Children drag a magnet over this window to tow steel beads through the maze below.

- It lies on the maze board's wall tops and matches the board's edge. Corners as x/y/radius in mm, x = 0 on the spine, left half mirrored: 0/9.5/9, 12.5/24.5/5, 36.5/-1/51, 75/0.5/42, 116/32/60, 107/88/96, 89/115.5/5, 154/148/82, 129/244.5/45, 89/247/5, 94.5/262.5/17, 91/278.5/13, 77.5/278.5/7, 70/274.5/12, 49.5/270/65, 21.5/244/5, 0/254.5/38.
- Seven caps pass through at 0/23, ±93.5/27, ±98.5/127.5 and ±89.5/243. Each has a 10.5 mm head and a 4.8 mm square neck, corners 0.8 mm, turned 45°, which must not rotate.
- Beads lie 1 mm below it; magnet to bead, 3.5 mm at most.
- The widest opening beneath is 36 mm across. 70 N from a magnet's end there must not pin a bead.
- A child may pull its edge with 90 N.
- 30,000 a year, indoors.

Thickness is caught between two demands. The magnet's reach allows 2.5 mm at most. Against the 70 N press, a 2 mm sheet of rigid PVC over the 36 mm opening sinks about 0.5 mm, even if its rim is only supported. Supported in the same way, a 1.5 mm sheet would sink 1.1 mm and touch the bead. I take 2 mm, which puts the magnet 3 mm from the bead.

Clear PVC can be die-cut, where acrylic may crack. At 30,000 a year one steel-rule die pays, and it cuts outline and holes in a single stroke, so they stay in register.

The holes are 5.2 mm squares with 1 mm corners, turned 45° like the necks. That leaves 0.2 mm a side for entry, yet the neck, 6.1 mm across its corners, can't turn.

The caps on either side of the head stand 179 mm apart, too far to resist a 90 N pull by themselves. The underside therefore stays flat and plain, to be bonded to every wall top; that bond needs a pull test.

The part in FreeCAD (millimetres):

```python
"""Cover."""

import math

import FreeCAD as App
import Part
from FreeCAD import Vector

TAIL, HEAD = (0, 9.5, 9), (0, 254.5, 38)
WINGS = [(12.5, 24.5, 5), (36.5, -1, 51), (75, 0.5, 42), (116, 32, 60), (107, 88, 96), (89, 115.5, 5), (154, 148, 82), (129, 244.5, 45)]
ANTENNA = [(89, 247, 5), (94.5, 262.5, 17), (91, 278.5, 13), (77.5, 278.5, 7), (70, 274.5, 12), (49.5, 270, 65), (21.5, 244, 5)]
COVER_T, COVER_HOLE_W, COVER_HOLE_R = 2, 5.2, 1
TAIL_CAP, WING_CAPS = (0, 23), [(93.5, 27), (98.5, 127.5), (89.5, 243)]
NECK_TURN = 45


def mirrored(rows):
    """The same rows on the left half, in reverse order."""
    return [(-x, *rest) for x, *rest in reversed(rows)]


OUTLINE = [TAIL, *WINGS, *ANTENNA, HEAD, *mirrored(WINGS + ANTENNA)]
FASTENERS = [TAIL_CAP, *WING_CAPS, *mirrored(WING_CAPS)]


def corner_arc(before, corner, after):
    """Start, middle and end of the arc that rounds a corner."""
    point = Vector(corner[0], corner[1], 0)
    radius = corner[2]
    u = (Vector(before[0], before[1], 0) - point).normalize()
    v = (Vector(after[0], after[1], 0) - point).normalize()
    half = u.getAngle(v) / 2
    setback = radius / math.tan(half)
    middle = point + (u + v).normalize() * (radius / math.sin(half) - radius)
    return point + u * setback, middle, point + v * setback


def butterfly():
    arcs = [
        corner_arc(OUTLINE[i - 1], corner, OUTLINE[(i + 1) % len(OUTLINE)])
        for i, corner in enumerate(OUTLINE)
    ]
    edges = []
    previous = arcs[-1][2]
    for start, middle, end in arcs:
        edges.append(Part.LineSegment(previous, start).toShape())
        edges.append(Part.Arc(start, middle, end).toShape())
        previous = end
    return Part.Face(Part.Wire(edges))


hole = Part.makeBox(
    COVER_HOLE_W, COVER_HOLE_W, COVER_T, Vector(-COVER_HOLE_W / 2, -COVER_HOLE_W / 2, 0)
)
upright = [e for e in hole.Edges if e.BoundBox.ZLength > COVER_T / 2]
hole = hole.makeFillet(COVER_HOLE_R, upright)
hole.rotate(Vector(0, 0, 0), Vector(0, 0, 1), NECK_TURN)
holes = [hole.translated(Vector(x, y, 0)) for x, y in FASTENERS]

cover = butterfly().extrude(Vector(0, 0, COVER_T)).cut(holes)

result = cover
Part.show(result)
```
